The door of a vacuum chamber rides on a carriage with two steel frames, one above the other. The upper frame turns by ±0.45° to line the door up, and slides on four points of the lower one. At each point this part holds the lower half of the slideway.

- It carries a loose PTFE disc, 150 across and 5 thick, which must stay put as a shoe of 200 slides on it.
- The disc's top lies 59.5 mm over the lower frame's top plates. All four must be level with each other.
- The disc is changed with the upper frame jacked up by 5.
- Rear points: the disc lies on the middle line of a plate 400 wide. Load up to 65 kN, from the door and its end of the laden work table.
- Front points: the disc lies on a cross girder 370 wide, 160 from its front edge. The girder's plate meets the side frame's 155 outward of the disc's centre, and that plate reaches 400 further. Inward, 275 are free.
- Four a year, for use in a hall.

At the front points the disc lies close to the joint between girder and side frame. I make the pad long enough to bridge it: 810 x 320, with the disc 150 off its middle. It then lies on about 400 of each plate and spreads the load over the joint. The same piece, turned by 90°, fits the rear points.

The disc sits in a pocket 150.4 across and 2.5 deep. Half its thickness is held, so it can't wander. The other half stands proud, so the shoe never touches steel, and a lift of 5 is enough to take the disc out. With the pad 57 thick, its top comes to 59.5. Under 65 kN the disc sees 65 000 / 17 670 = 3.7 MPa.

The pad is flame-cut from S355 plate, which is cheap and welds to the steel frame. Welding distorts the frame, so the four tops and pockets are milled only afterwards, in level with each other. The rest is painted.

CAD program (build123d, mm):

```python
"""Slide pad."""

from build123d import *

FIT = 0.4  # play of the loose disc in its pocket, on the diameter
PAD_L = 810
PAD_W = 320
PAD_T = 57
LINER_D = 150
LINER_SUNK = 2.5
LINER_AT = 150
STEEL = "structural steel S355"
YELLOW = "#e0c22a paint"
X, Y, Z = Vector(1, 0, 0), Vector(0, 1, 0), Vector(0, 0, 1)
STANDING = (Align.CENTER, Align.CENTER, Align.MIN)
PIECES = {}


def listed(entry):
    def note(make):
        folder = make.__name__.removeprefix("make_")
        PIECES[folder.replace("_", " ").capitalize()] = entry if "bought" in entry else {"folder": folder, **entry}
        return make

    return note


def made(material, finish, **more):
    return listed({"material": material, "finish": finish, **more})


def at(origin, z=Z, x=None):
    """The place of a piece whose own z and x point these ways."""
    z = Vector(z).normalized()
    return Location(Plane(origin, x_dir=x or (X if abs(z.X) < 1e-9 else Y if abs(z.Y) < 1e-9 else Z), z_dir=z))


def rect(x0, x1, y0, y1, *r):
    return [(x0, y0, *r), (x1, y0, *r), (x1, y1, *r), (x0, y1, *r)]


def centred(w, h, x=0, y=0, *r):
    return rect(x - w / 2, x + w / 2, y - h / 2, y + h / 2, *r)


def outline(points, cuts=(), holes=()):
    """A sketch through corners (x, y), (x, y, radius) or (x, y, -chamfer), less cut-outs and holes (x, y, d)."""
    with BuildSketch() as sketch:
        Polygon(*[p[:2] for p in points], align=None)
        for x, y, r in (p for p in points if len(p) == 3):
            (fillet if r > 0 else chamfer)(sketch.vertices().sort_by_distance((x, y, 0))[0], abs(r))
        if cuts:
            add([outline(cut) for cut in cuts], mode=Mode.SUBTRACT)
        for d in {h[2] for h in holes}:
            with Locations(*[h[:2] for h in holes if h[2] == d]):
                Circle(d / 2, mode=Mode.SUBTRACT)
    return sketch.sketch


def pad(points, z0, z1, cuts=(), holes=(), mode=Mode.ADD):
    extrude(Pos(0, 0, z0) * outline(points, cuts, holes), amount=z1 - z0, dir=Z, mode=mode)


def boss(starts, way, d, length, mode=Mode.ADD):
    with Locations(*[at(p, way) for p in starts]):
        Cylinder(d / 2, length, align=STANDING, mode=mode)


def drill(starts, way, d, deep):
    boss(starts, way, d, deep, Mode.SUBTRACT)


@made(STEEL, YELLOW)
def make_slide_pad():
    """The four pads' pockets are milled level on the welded frame. A liner lies loose in each, and is changed with the upper frame jacked up by 5."""
    with BuildPart() as piece:
        pad(centred(PAD_L, PAD_W), 0, PAD_T)
        drill([(-LINER_AT, 0, PAD_T)], -Z, LINER_D + FIT, LINER_SUNK)
    return piece.part


result = make_slide_pad()
```
